Needed: the shaft that turns a robot's forearm about its own length, 300 a year. Distances run from the gear's output cup towards the forearm. At 0 the cup is fixed, on a 0.1 mm friction shim, by eight M5 screws on a 24 mm circle and centred by its 16 mm bore. A sealed 40 × 52 × 7 mm ball bearing lies from 8.1 to 15.1 mm, and a 60 × 90 × 13 mm crossed roller bearing from 158.1 to 171.1 mm. A flange with a 25 mm bore enters the large bearing from the front as far as 168.6 mm and is drawn up by eight M5 screws on a 42 mm circle, clamping the inner ring. Four 4 mm motor leads are tied to the outside at 91 mm and must leave through the flange. Peak torque is 74 N m. Grease at the cup must not reach the leads.

The leads decide the shape: they start outside the shaft and must finish inside it. A 25 mm bore runs in from the forearm end, and a side window 20 mm wide and 48 mm long lets them in. The bore stops 33 mm short of the cup's face. The solid end holds the cup's threads and keeps the grease out of the bore; the small bearing's seals hold it back outside. The leads bend over the window's edges 8 mm from their tie, and square edges would chafe them, so these are rounded to 1 mm, inside and out.

I turn it from C45. The neck is 44 mm across, with a 9.5 mm wall. Torsion is worst at the window, where the tube is open: 3 × 74,000 / (87 × 9.5²) ≈ 28 MPa, which is low for C45.

The small bearing sits between the neck's shoulder and a circlip. The large one stands against a 68 mm collar. The shaft ends 0.5 mm short of the flange, so the screws squeeze the bearing's inner ring and not the shaft's end.

The part in CadQuery (millimetres):

```python
"""Roll shaft, along z. Its face at the cup, 0 in the brief, is at z = 56.9; the forearm lies toward +z."""

import cadquery as cq

PITCH = {5: 0.8}  # ISO 261, coarse
EDGE_BREAK = 0.3
SNUG = 0.01

GEAR_CUP = 21.3  # from the spline down to the output face
GEAR_BORE = 16
GEAR_BOSS_CIRCLE, GEAR_BOSS_SCREWS, GEAR_BOSS_SCREW = 24, 8, 5
ROLL_BEARING_BORE, ROLL_BEARING_WIDTH = 60, 13
ROLL_TAIL_BEARING_BORE, ROLL_TAIL_BEARING_WIDTH = 40, 7
FRICTION_T = 0.1  # a diamond-coated shim under the cup, so that its screws hold the peak torque about three times
ROLL_SPLINE_Y = 35.5
ROLL_TAIL_Y = 65
ROLL_CUP_Y = ROLL_SPLINE_Y + GEAR_CUP + FRICTION_T
ROLL_BEARING_Y = 215
ROLL_BEARING_END = ROLL_BEARING_Y + ROLL_BEARING_WIDTH
ROLL_SHAFT_END = ROLL_BEARING_END - 3
ROLL_NECK = 44
ROLL_COLLAR = 68
ROLL_BORE, ROLL_BORE_START = 25, 90
CIRCLIP_GROOVE = (37.5, 1.85)
ROLL_WINDOW = (166, 194, 20)  # centres of its round ends, width
WINDOW_ROUND = 1  # on its edges, inside and out, where the leads bend over them


def half_section():
    """Corners (radius, level) of the turned shaft, with the edges broken."""
    e = EDGE_BREAK
    start = ROLL_CUP_Y - 3
    pilot = (GEAR_BORE - SNUG) / 2
    tail, tail_end = ROLL_TAIL_BEARING_BORE / 2, ROLL_TAIL_Y + ROLL_TAIL_BEARING_WIDTH
    neck, neck_end = ROLL_NECK / 2, ROLL_BEARING_Y - 8
    collar = ROLL_COLLAR / 2
    seat = ROLL_BEARING_BORE / 2
    bore = ROLL_BORE / 2
    return [
        (0, start), (pilot - e, start), (pilot, start + e), (pilot, ROLL_CUP_Y),
        (tail - e, ROLL_CUP_Y), (tail, ROLL_CUP_Y + e), (tail, tail_end),
        (neck - e, tail_end), (neck, tail_end + e), (neck, neck_end),
        (collar - e, neck_end), (collar, neck_end + e),
        (collar, ROLL_BEARING_Y - e), (collar - e, ROLL_BEARING_Y),
        (seat, ROLL_BEARING_Y), (seat, ROLL_SHAFT_END - e), (seat - e, ROLL_SHAFT_END),
        (bore + e, ROLL_SHAFT_END), (bore, ROLL_SHAFT_END - e),
        (bore, ROLL_BORE_START), (0, ROLL_BORE_START),
    ]


def drill(body, level, way, circle, count, first, d, depth):
    """Cuts a ring of tapped holes from level; way is 1 to drill toward +z, -1 toward -z."""
    for diameter, length in ((d, depth), (tap_drill(d), depth + 2 * PITCH[d])):
        holes = (
            cq.Workplane("XY", origin=(0, 0, level))
            .polarArray(circle / 2, first, 360, count)
            .circle(diameter / 2)
            .extrude(way * length)
        )
        body = body.cut(holes)
    return body


def tap_drill(d):
    return round(d - PITCH[d] + 0.01, 1)


first, last, width = ROLL_WINDOW

shaft = cq.Workplane("XZ").polyline(half_section()).close().revolve(360, (0, 0, 0), (0, 1, 0))

groove = (
    cq.Workplane("XY", origin=(0, 0, ROLL_TAIL_Y))
    .circle(ROLL_TAIL_BEARING_BORE / 2 + 1)
    .circle(CIRCLIP_GROOVE[0] / 2)
    .extrude(-CIRCLIP_GROOVE[1])
)
shaft = shaft.cut(groove)

# the motor leads go in here
window = (
    cq.Workplane("YZ", origin=(0, 0, (first + last) / 2))
    .slot2D(last - first + width, width, 90)
    .extrude(-30)
)
shaft = shaft.cut(window)
shaft = (
    shaft.edges("not |X")
    .edges(cq.selectors.BoxSelector(
        (-ROLL_NECK / 2 - 1, -width / 2 - 1, first - width / 2 - 1),
        (-1, width / 2 + 1, last + width / 2 + 1),
    ))
    .fillet(WINDOW_ROUND)
)

shaft = drill(shaft, ROLL_CUP_Y, 1, GEAR_BOSS_CIRCLE, GEAR_BOSS_SCREWS, 0, GEAR_BOSS_SCREW, 9)
shaft = drill(shaft, ROLL_SHAFT_END, -1, 42, 8, 22.5, 5, 12.5)

result = shaft
```
